Design the stand that carries a 75 kW motor upright on our pump, 1,500 a year.

The datum is the pump head's rim, a flat ring from 152 to 164 mm radius round a spigot of 304 mm diameter. Four M20 staybolts come up on a 270 mm square and pull down with 45 kN each; their nuts must be reachable. Two plugs point out along the pipe, 43 mm above the datum, with 31 mm collars.

The pump shaft ends at 123 mm. Above it 87 mm stay free, then comes the motor's shaft, 140 mm long. The motor has an FF500 flange, but drilled for M20: 450 mm spigot, 5 mm high, and eight bolts on 500 mm.

Across the pipe, on both sides, hands need access. Coupling halves go in between 84 and 276 mm; they are 84 mm wide up to 133 mm and widen to 124 mm at 210 mm. A seal 122 mm wide comes out at 183 to 195 mm. Sheet guards close both openings.

Loads: 10 kN thrust down, the motor's weight (below 8.5 kN), and 720 N m at a hard start. The place is dry.

The shafts set the height: 123 + 87 + 140 = 350 mm. No water touches the stand, so it is ductile iron, sand cast and painted. Both registers and the flange are turned about one axis, which keeps motor and pump in line.

The body is a flared shell with 12 mm walls. Beside the windows some 9,000 mm² of iron remain, so 18.5 kN gives only about 2 MPa.

The staybolts pull 27 mm outside the head's rim and try to bend the foot. It is therefore a square block, 38 mm thick. Above each nut a hollow of 50 mm radius makes room for a spanner.

Each window is 198 mm wide at the top and narrows to 92 mm at the sill. At full width lower down it would cut into the spanner hollows. Where the seal comes out it is still about 142 mm wide. A rebate 4 mm deep takes the guard, on two M5 threads.

Notches 50 mm wide clear the plugs. The motor flange is 550 mm across and 18 mm thick.

The part in CadQuery (millimetres):

```python
"""Motor stool."""

import math
import cadquery as cq

CLEARANCE = {4: 4.5, 5: 5.5, 6: 6.6, 8: 9, 10: 11, 12: 13.5, 20: 22}
IRON_STOCK = 4
BLEND = 3
STAY_SPAN = 270
STAY_R = STAY_SPAN / math.sqrt(2)
HEAD_SEAT = 24
HEAD_VENT = 67
HEAD_SPIGOT_R = 152
STOOL_H = 350
MOTOR_FLANGE_R = 275
MOTOR_FLANGE_T = 18
MOTOR_PCD = 500
MOTOR_SPIGOT_R = 225
MOTOR_SPIGOT_H = 5
STOOL_LINE = [(163.5, 0), (172, 163, 120), (193, 211, 120), (216, STOOL_H - MOTOR_FLANGE_T)]
STOOL_UNDER, STOOL_FOOT, STOOL_SQUARE, STOOL_NOTCH = 9, 47, (322, 322, 24), 50
STOOL_WALL, STOOL_REGISTER = 12, 16
SCALLOP_R, SCALLOP_AT, SCALLOP_Z = 50, 204, 150
WINDOW = [(54, 52, 24), (55, 135, 120), (107, 238, 120), (107, 321, 27)]  # half width, height, radius
WINDOW_LEDGE, WINDOW_SILL, REBATE = 8, 20, 4
GUARD_SCREWS = (62, 311)
REGISTER_PLAY = 0.03


def both_sides(points):
    return [*points, *[(-x, *rest) for x, *rest in points[::-1]]]


def beside(line, gap):
    """The line that runs this far to the left of another."""
    ways = [(cq.Vector(*b[:2]) - cq.Vector(*a[:2])).normalized() for a, b in zip(line, line[1:])]
    points = []
    for (x, y, *radius), before, after in zip(line, [ways[0], *ways], [*ways, ways[-1]]):
        mitre = (before + after) * (gap / (1 + before.dot(after)))
        points.append((x - mitre.y, y + mitre.x, *[r - gap * math.copysign(1, before.cross(after).z) for r in radius]))
    return points


def between(line, x):
    """The second coordinate of a line of straights, at this first one."""
    points = sorted(point[:2] for point in line)
    (x0, y0), (x1, y1) = next((pair for pair in zip(points, points[1:]) if x <= pair[1][0]), points[-2:])
    return y0 + (y1 - y0) * (x - x0) / (x1 - x0)


def radius_at(line, z):
    return between([(height, r) for r, height, *_ in line], z)


def rounded(points):
    """For each corner of a closed line its point, or the start, middle and end of its arc."""
    spots, bends = [cq.Vector(*point[:2]) for point in points], []
    for k, (spot, (_, _, *radius)) in enumerate(zip(spots, points)):
        if not any(radius):
            bends.append([spot])
            continue
        back, ahead = ((spots[(k + step) % len(spots)] - spot).normalized() for step in (-1, 1))
        half = back.getAngle(ahead) / 2
        reach, bow = radius[0] / math.tan(half), radius[0] / math.sin(half) - radius[0]
        bends.append([spot + back * reach, spot + (back + ahead).normalized() * bow, spot + ahead * reach])
    return bends


def outline(points, on="XZ", origin=(0, 0, 0)):
    bends = rounded(points)
    here = bends[0][-1]
    wire = cq.Workplane(on, origin=origin).moveTo(here.x, here.y)
    for bend in [*bends[1:], bends[0]]:
        if (bend[0] - here).Length > 1e-6:
            wire = wire.lineTo(bend[0].x, bend[0].y)
        if len(bend) > 1:
            wire = wire.threePointArc((bend[1].x, bend[1].y), (bend[2].x, bend[2].y))
        here = bend[-1]
    return wire.close()


def turned(*points):
    return outline(points).revolve(360, (0, 0, 0), (0, 1, 0))


def half_turn(body):
    return body.rotate((0, 0, 0), (0, 0, 1), 180)


def scallops(wall=0):
    """The hollows that give a spanner room at the staybolts' nuts."""
    r = SCALLOP_R + wall
    hollow = turned((0, STOOL_FOOT - wall), (r, STOOL_FOOT - wall, BLEND + wall), (r, SCALLOP_Z + r, r - 1), (0, SCALLOP_Z + r)).val()
    return cq.Workplane("XY").polarArray(SCALLOP_AT, 45, 360, 4).eachpoint(lambda place: hollow.moved(place))


def window(side):
    """A prism toward -y, from one side of its outline."""
    return outline(both_sides(side), origin=(0, -100, 0)).extrude(MOTOR_SPIGOT_R - 100)


def within(line):
    """All that lies between a line and the axis."""
    return turned((0, line[0][1]), *line, (0, line[-1][1]))


def stool_body():
    """The outside of the stool."""
    root, under = STOOL_LINE[-1]
    edge = beside([(0, WINDOW[0][1]), *WINDOW, (0, WINDOW[-1][1])], -1.5)[1:-1]
    rebate = window(edge).cut(within(beside(STOOL_LINE, REBATE)))
    length, width, radius = STOOL_SQUARE
    return (
        cq.Workplane("XY", origin=(0, 0, STOOL_UNDER))
        .rect(length, width)
        .extrude(STOOL_FOOT - STOOL_UNDER)
        .edges("|Z")
        .fillet(radius)
        .faces("|Z")
        .edges()
        .fillet(BLEND)
        .union(within([*STOOL_LINE[:-1], (root, under, 8), (MOTOR_FLANGE_R, under), (MOTOR_FLANGE_R, STOOL_H)]))
        .cut(scallops())
        .cut(rebate)
        .cut(half_turn(rebate))
    )


def stool_room():
    """The inside as cast, with both windows and the plugs' notches."""
    wall, bore, arch = beside(STOOL_LINE, STOOL_WALL), HEAD_SPIGOT_R - IRON_STOCK, STOOL_NOTCH / 2
    opening = window([(x - WINDOW_LEDGE, z + sill * WINDOW_SILL, r) for (x, z, r), sill in zip(WINDOW, (1, 0, 0, -1))])
    notches = outline(both_sides([(arch, 0), (arch, HEAD_VENT - HEAD_SEAT + arch, arch)]), "YZ").extrude(STAY_R, both=True)
    return (
        within([(bore, 0), (bore, STOOL_REGISTER - 5), (HEAD_SPIGOT_R + 1.5, STOOL_REGISTER + 2, 5), *wall[1:-1], (radius_at(wall, STOOL_H), STOOL_H)])
        .cut(scallops(STOOL_WALL))
        .union(opening)
        .union(half_turn(opening))
        .union(notches)
    )


def stool_cuts():
    """Sections of the head's register, the motor's register and the flange's chamfers."""
    head, motor, floor, rim = HEAD_SPIGOT_R + 0.05, MOTOR_SPIGOT_R + REGISTER_PLAY, STOOL_H - MOTOR_SPIGOT_H - 1, MOTOR_FLANGE_R
    return ([(0, 0), (head + 1, 0), (head, 1), (head, STOOL_REGISTER + 2), (0, STOOL_REGISTER + 2)],
            [(0, STOOL_H), (motor + 1, STOOL_H), (motor, STOOL_H - 1), (motor, floor), (0, floor)],
            *[[(rim - 2.5, z + way), (rim + 1, z + way), (rim + 1, z - 2.5 * way)] for z, way in ((STOOL_H, 1), (STOOL_H - MOTOR_FLANGE_T, -1))])


def on_rebate(z):
    """A plane that lies against the floor of the -y rebate; its normal points out of the iron."""
    floor = beside(STOOL_LINE, REBATE)
    r = radius_at(floor, z)
    return cq.Plane(origin=(0, -r, z), xDir=(1, 0, 0), normal=(0, -1, r - radius_at(floor, z + 1)))


stool = stool_body().cut(stool_room())
for section in stool_cuts():
    stool = stool.cut(turned(*section))

flange_holes = (
    cq.Workplane("XY", origin=(0, 0, STOOL_H + 1))
    .polarArray(MOTOR_PCD / 2, 22.5, 360, 8)
    .circle(CLEARANCE[20] / 2)
    .extrude(-MOTOR_FLANGE_T - 2)
)
stay_holes = (
    cq.Workplane("XY")
    .rarray(STAY_SPAN, STAY_SPAN, 2, 2)
    .circle(CLEARANCE[20] / 2)
    .extrude(STOOL_FOOT + 1)
)
stool = stool.cut(flange_holes).cut(stay_holes)

for z in GUARD_SCREWS:
    screw_hole = cq.Workplane(on_rebate(z)).workplane(offset=1).circle(5 / 2).extrude(-STOOL_WALL - 1)
    stool = stool.cut(screw_hole).cut(half_turn(screw_hole))

result = stool
```
